A 0.77 kg quadcopter stands upright on a launch stand, located by a single upright pin. Please design that pin. The craft must drop onto it easily by hand and lift off it freely under its own thrust.

Datum is the top face of the stand's hub. Below it is a blind hole, 4.8 mm across and 22 deep, in which the pin is fixed for good. Above it sits the craft's tail: a parallel bore of 4.9 mm, 26 long, starting at the datum with a mouth opened to 5.5. Over the bore there are 30 mm of free room.

The stand tips over before the craft can load the pin with more than 0.7 N m. Outdoor use, 300 a year.

The pin is a plain round bar that has to slide, stay straight and not rust. I make it of 4.5 mm aluminium 6061-T6 rod, turned only at its ends and anodised. In the 4.9 mm bore that leaves 0.4 mm of play, so over 26 mm the craft leans by less than a degree.

At 0.7 N m the bending stress is 700 / (π x 4.5³ / 32) = 78 MPa, well under the alloy's yield of about 240.

The length is 58 mm: 22 in the hub and 36 above it. The top 6 mm taper to 1.6 mm, so the point finds the 5.5 mm mouth even when the craft is held nearly 2 mm off. That leaves 30 mm of full diameter, which is more than the bore's 26, so the taper costs no guidance. The foot has a 0.4 mm chamfer to enter the hub.

The model, in CadQuery:

```python
"""Stand pin, point up. z = 0 is its foot, 22 mm below the top face of the hub."""

import cadquery as cq

ROD_D = 4.5
STAND_PIN_OUT, STAND_PIN_IN = 36, 22
STAND_PIN_TAPER, STAND_PIN_TIP = 6, 1.6  # its point finds the tail's socket
STAND_PIN_L = STAND_PIN_IN + STAND_PIN_OUT
ROD_CHAMFER = 0.4


def turned(points):
    """A solid of revolution from a polygon of (radius, height)."""
    return cq.Workplane("XZ").polyline(points).close().revolve(360, (0, 0), (0, 1))


r = ROD_D / 2
result = turned(
    [
        (0, 0),
        (r - ROD_CHAMFER, 0),
        (r, ROD_CHAMFER),
        (r, STAND_PIN_L - STAND_PIN_TAPER),
        (STAND_PIN_TIP / 2, STAND_PIN_L),
        (0, STAND_PIN_L),
    ]
)
```
